Seven hinged guard flaps hang in a row across a mower deck, and a rod carries them. A depot must be able to draw it out to change a bent flap.

What it has to meet:
- The deck's 3 mm side skirts are 570 mm apart inside, each with a 6.6 mm hole for an M6 × 16 bolt from outside.
- The flaps' eyes have a 12.8 mm bore and must swing freely.
- A branch caught in a middle flap may pull with 300 N.
- It works in wet grass and grit.
- 1,200 are needed a year.

Drawn round bar needs no machining along its length, so the rod is 12 mm bar sawn to 569.5 mm. Its ends also hold the skirts apart when the bolts are tight. At the full 570 mm it would have no clearance between them: a cut slightly long, or the paint on the skirts, would make it jam, and the depot must be able to draw it out. So the saw's tolerance is +0/−0.5 mm, and with 0.1 mm of paint on each skirt the longest rod still has 0.3 mm to spare; the bolts take up the small gap that is left. The eyes keep 0.8 mm of play, enough for grit and a zinc coat.

The branch sets the steel. With 300 N at mid span the rod bends with 300 × 570 / 4 = 43 N m, or about 250 MPa. Drawn to 12 mm, mild steel holds to about 300 MPa, which is only a fifth more. Drawn C45 holds to about 500, twice the stress, so the rod is C45 and stays straight under a harder pull too.

Each end is drilled and tapped M6. The bolt reaches up to 13 mm in, past the skirt, and the thread is 16 mm deep so that it can't bottom. With nothing wider than the rod itself, the flaps slide off either end once it is out.

The model, in CadQuery:

```python
"""Flap rod."""

import cadquery as cq

DECK_T = 3
DECK_HALF = 288
FLAP_ROD_D = 12
ROD_GAP = 0.5  # lets the rod in and out between the painted skirts; it is sawn to +0/-0.5

FLAP_ROD_HALF, ROD_TAP = DECK_HALF - DECK_T - ROD_GAP / 2, 16

# M6
tap = (
    cq.Workplane("XZ")
    .polyline([
        (0, FLAP_ROD_HALF),
        (3, FLAP_ROD_HALF),
        (3, FLAP_ROD_HALF - ROD_TAP),
        (2.5, FLAP_ROD_HALF - ROD_TAP),
        (2.5, FLAP_ROD_HALF - ROD_TAP - 3),
        (0, FLAP_ROD_HALF - ROD_TAP - 4.5),
    ])
    .close()
    .revolve(360, (0, 0), (0, 1))
)

result = (
    cq.Workplane("XY")
    .circle(FLAP_ROD_D / 2)
    .extrude(FLAP_ROD_HALF, both=True)
    .cut(tap)
    .cut(tap.mirror("XY"))
)
```
